Each boom of a drone is a metal box beam inside a thin plastic fairing. Between the main supports, the fairing's lower half needs holding at its right distance from the beam.

Datum: the middle of the beam's underside.

- The beam is 50 mm wide and 25 mm high.
- The fairing's inside is a rounded U, 75 mm across at its widest and 9.5 mm below the beam.
- Electrical units and leads lie on top of the beam, and the space above it must stay free.
- Both neighbours can be bonded to: the beam with epoxy, the fairing, which is polycarbonate, with polyurethane.
- The load is a hand's grip on the fairing, about 100 N.
- Two places in each of two booms make 240 a year.

A flat U-shaped plate does this job: its inside sits round the beam, and its outside follows the fairing. I laser-cut it from 6 mm birch plywood, which is light, takes both glues well and needs no tool for either curve.

It stops level with the beam's top, so the units and leads above are not fenced in, and it can be pushed on from below. The slot is 50.3 mm wide, which leaves 0.15 mm for glue at each side, and the outside stands 0.12 mm off the fairing.

Under the beam the plate is about 9 mm deep. It is thinnest at the beam's lower corners, with some 3.4 mm of wood. That is enough for a grip of 100 N, because the fairing presses the plate against the beam and does not bend it. The 6 mm edge is also the width of the glue line.

CAD program (build123d, mm):

```python
"""Boom former. x runs across the beam, y up and z through the plate; the origin lies 33 above the middle of the beam's underside. KEEL is the beam."""

import math
from bisect import bisect
from functools import cache
from itertools import accumulate
from build123d import *

CUT = Mode.SUBTRACT
Z = Vector(0, 0, 1)
BOND = 0.12
BOOM_SKIN = 1.5
BOOM = [(-1040, 21, 47, 11, 2.65), (-820, 34, 49, 35, 3.05), (-690, 39, 49, 44, 3.2), (680, 39, 49, 44, 3.2), (715, 35, 41, 40, 2.6), (745, 28, 31, 33, 2.25),
        (770, 19, 20, 22, 2.0), (784, 10, 10, 12, 2.0), (790, 3, 3, 3.5, 2.0)]
KEEL_W = 50
KEEL_Z = (-33, -8)
FORMER = 6
DRAFT = 0.045


def block(xs, ys, zs, mode=Mode.ADD, r=0, about=Axis.Z):
    """A block between the given limits; r rounds its edges along one axis."""
    (x0, x1), (y0, y1), (z0, z1) = sorted(xs), sorted(ys), sorted(zs)
    solid = Solid.make_box(x1 - x0, y1 - y0, z1 - z0, Plane((x0, y0, z0)))
    add(solid.fillet(r, solid.edges().filter_by(about)) if r else solid, mode=mode)


def both(v):
    return -v, v


def between(a, b, share):
    return a + (b - a) * share


def faired(rows, count):
    """Rows that lie closer together towards the last, on curves that pass through the given ones and never overshoot them."""
    steps = [math.hypot(b[0] - a[0], max(abs(v - u) for u, v in zip(a[1:4], b[1:4]))) for a, b in zip(rows, rows[1:])]
    rates = [[(v - u) / h for u, v in zip(a, b)] for a, b, h in zip(rows, rows[1:], steps)]
    slopes = [rates[0], *([2 * p * q / (p + q) if p * q > 0 else 0 for p, q in zip(a, b)] for a, b in zip(rates, rates[1:])), rates[-1]]
    out = []
    for i in range(count):
        s, k = sum(steps) * math.sin(math.pi / 2 * i / (count - 1)) ** 1.15, 0
        while k < len(steps) - 1 and s > steps[k]:
            s, k = s - steps[k], k + 1
        t, h = s / steps[k], steps[k]
        out.append([(1 + 2 * t) * (1 - t) ** 2 * a + t * (1 - t) ** 2 * h * p + t * t * (3 - 2 * t) * b + t * t * (t - 1) * h * q for a, b, p, q in zip(rows[k], rows[k + 1], slopes[k], slopes[k + 1])])
    return out


def arch(left, right, high, n_left, n_right, lean=0.0, count=16):
    """Points (u, v) at even steps on a superelliptic arch from (-left, 0) over (0, high) to (right, 0); its legs lean in by lean."""
    fine = []
    for k in range(401):
        c, s = -math.cos(k * math.pi / 400), math.sin(k * math.pi / 400) if 0 < k < 400 else 0
        reach, n = (left, n_left) if c < 0 else (right, n_right)
        v = high * s ** (2 / n)
        fine.append((math.copysign(abs(c) ** (2 / n) * (reach - lean * v), c), v))
    points = []
    for half in (fine[:201], fine[200:]):
        run = [0, *accumulate(math.dist(a, b) for a, b in zip(half, half[1:]))]
        for k in range(count // 2):
            i = min(bisect(run, s := run[-1] * k / (count // 2)) - 1, 199)
            points.append(tuple(between(p, q, (s - run[i]) / (run[i + 1] - run[i])) for p, q in zip(half[i], half[i + 1])))
    return points + [fine[-1]]


def curve(points, closed=False):
    return Edge.make_spline([Vector(p) for p in points], periodic=closed, parameters=list(range(len(points) + closed)))


def inset(rows, wall, signs):
    """The rows of the room inside a skin: each size moves in by the wall, measured square to the skin."""
    out = []
    for k, row in enumerate(rows):
        a, b = rows[max(k - 1, 0)], rows[min(k + 1, len(rows) - 1)]
        slopes = [(q - p) / (b[0] - a[0]) for p, q in zip(a[1:], b[1:])]
        shift = wall * slopes[0] / math.hypot(1, slopes[0])
        out.append([row[0] + shift, *(v + slope * shift + s * wall * math.hypot(1, slope) for v, slope, s in zip(row[1:], slopes, signs))])
    return out


def prism(wire, along, mode=Mode.ADD):
    add(Solid.extrude(Face(wire), along), mode=mode)


def row_at(rows, x):
    k = min(max(bisect([r[0] for r in rows], x), 1), len(rows) - 1)
    return [between(a, b, (x - rows[k - 1][0]) / (rows[k][0] - rows[k - 1][0])) for a, b in zip(rows[k - 1], rows[k])]


@cache
def boom_rows(wall=0):
    """The tapered tail and the nose; between them the boom has one section."""
    tail = [row for row in faired(BOOM[:3] + [(-600, *BOOM[2][1:])], 15) if row[0] < BOOM[2][0] - 20]
    nose = [row for row in faired([(600, *BOOM[3][1:])] + BOOM[3:], 22) if row[0] > BOOM[3][0] + 5]
    rows = inset(tail + BOOM[2:4] + nose, wall, (-1, -1, -1, 0))
    rows[len(tail):len(tail) + 2] = [[x, half - wall, over - wall, under - wall, n] for x, half, over, under, n in BOOM[2:4]]
    return rows


def boom_arch(row, way):
    x, half, over, under, n = row
    high = over if way > 0 else under
    return [(x, u, way * v) for u, v in arch(half, half, high, n, n, DRAFT * min(1, half / high))]


def boom_outline(x, wall):
    row = row_at(boom_rows(wall), x)
    return Wire([curve(boom_arch(row, 1)), curve(boom_arch(row, -1)[::-1])])


with BuildPart() as part:
    prism(Plane.YZ.to_local_coords(boom_outline(0, BOOM_SKIN + BOND)), Z * FORMER)
    block(both(50), (KEEL_Z[1], 60), (0, FORMER), CUT)
    block(both(KEEL_W / 2 + 0.15), (KEEL_Z[0] - 0.15, 60), (0, FORMER), CUT)

result = part.part
```
